We need the ties between the two long beams of a ceiling rail that carries a robot arm. The beams' inner faces stand 894 mm apart, and a tie is welded between them under each ceiling plate.

Take the plate's underside as the datum. The top of an energy chain passes 143 mm below it. M20 ceiling anchors stand 110 mm to either side of the tie's centre line, and their nuts need a spanner.

With the arm stretched sideways, one beam carries 34 kN on a line 105 mm outside the anchors. It tries to roll with 3.6 kN m, and one tie may have to hold all of that. The guides under the beams must stay parallel. The room is dry and indoors. Thirty a year.

The tie is a beam in bending, and its stiffness keeps the guides true. I use S355 hollow section, 140 mm high, 100 wide and 8 thick, sawn square to 894 mm. The 140 mm goes upright, because height buys the most stiffness, and it leaves 3 mm over the chain.

With I = 9.0 million mm⁴, the 3.6 kN m makes about 28 MPa. The loaded end turns by M L / 3 E I = 0.6 mrad.

At 100 mm wide, the tie's sides stay 60 mm from the anchors' centres, so a spanner fits. A solid bar would only hang more weight from the ceiling. A closed section also gives three sides to weld at each end, below the ceiling plate, and resists twist.

There are no holes. Sawing is the only operation before the frame is welded, and paint follows the welding.

The part in build123d (millimetres):

```python
"""Cross beam. The origin is its middle, 70 below the ceiling plate's underside; x runs along the beam, and z points up."""

import math
from build123d import *

TO_X = Rot(0, 90, 0)
TO_Z = Rot(0, 0, 0)


def corner_turns(corners):
    """For each corner: the ways in and out, the angle turned, and the unit bisector to the left."""
    points = [Vector(c[0], c[1]) for c in corners]
    ways = [(q - p).normalized() for p, q in zip(points, points[1:] + points[:1])]
    return [(a, b, math.atan2(a.cross(b).Z, a.dot(b)), Vector(-a.Y - b.Y, a.X + b.X).normalized()) for a, b in zip(ways[-1:] + ways, ways)]


def shrunk(corners, inset, keep_radii=False):
    """Corners (x, y) or (x, y, radius) with all sides moved in by inset."""
    turns, out = corner_turns(corners), []
    hand = math.copysign(1, sum(t[2] for t in turns))
    for (x, y, *radius), (_, _, turn, left) in zip(corners, turns):
        tip, r = Vector(x, y) + left * (hand * inset / math.cos(turn / 2)), sum(radius)
        out.append((tip.X, tip.Y, max(r - inset * math.copysign(1, turn * hand), 0) if r and not keep_radii else r))
    return out


def outline(corners, inset=0.0, keep_radii=False):
    """A face from corners (x, y) or (x, y, radius)."""
    corners, edges, ends = shrunk(corners, inset, keep_radii), [], []
    for (x, y, r), (come, go, turn, left) in zip(corners, corner_turns(corners)):
        tip, run = Vector(x, y), r * abs(math.tan(turn / 2))
        ends.append((tip - come * run, tip + left * math.copysign(r / math.cos(turn / 2) - r, turn), tip + go * run, run > 1e-6))
    for before, (start, middle, end, rounded) in zip(ends[-1:] + ends, ends):
        if (start - before[2]).length > 1e-6:
            edges.append(Edge.make_line(before[2], start))
        if rounded:
            edges.append(Edge.make_three_point_arc(start, middle, end))
    face = Face(Wire(edges))
    return face if face.normal_at().Z > 0 else -face


def rectangle(x0, x1, y0, y1, r=0):
    return [(x0, y0, r), (x1, y0, r), (x1, y1, r), (x0, y1, r)]


def prism(area, z0, z1, at=TO_Z, mode=Mode.ADD):
    """Extrudes a face or a list of corners from z0 to z1 of a frame, in the part that is being built."""
    face = outline(area) if isinstance(area, list) else area
    extrude(face.moved(at * Pos(0, 0, z0)), amount=z1 - z0, dir=Plane(at).z_dir, mode=mode)


FASCIA_X = 600
FASCIA_T = 3
BEAM_X = (447, FASCIA_X - FASCIA_T)
CROSS_SIZE = (100, 140, 8)


def box_section(x0, x1, y0, y1, wall):
    corners = rectangle(x0, x1, y0, y1, 1.5 * wall)
    return Face(outline(corners).outer_wire(), [outline(corners, wall).outer_wire()])


wide, high, wall = CROSS_SIZE
with BuildPart() as beam:
    prism(box_section(-high / 2, high / 2, -wide / 2, wide / 2, wall), -BEAM_X[0], BEAM_X[0], TO_X)

result = beam.part
```
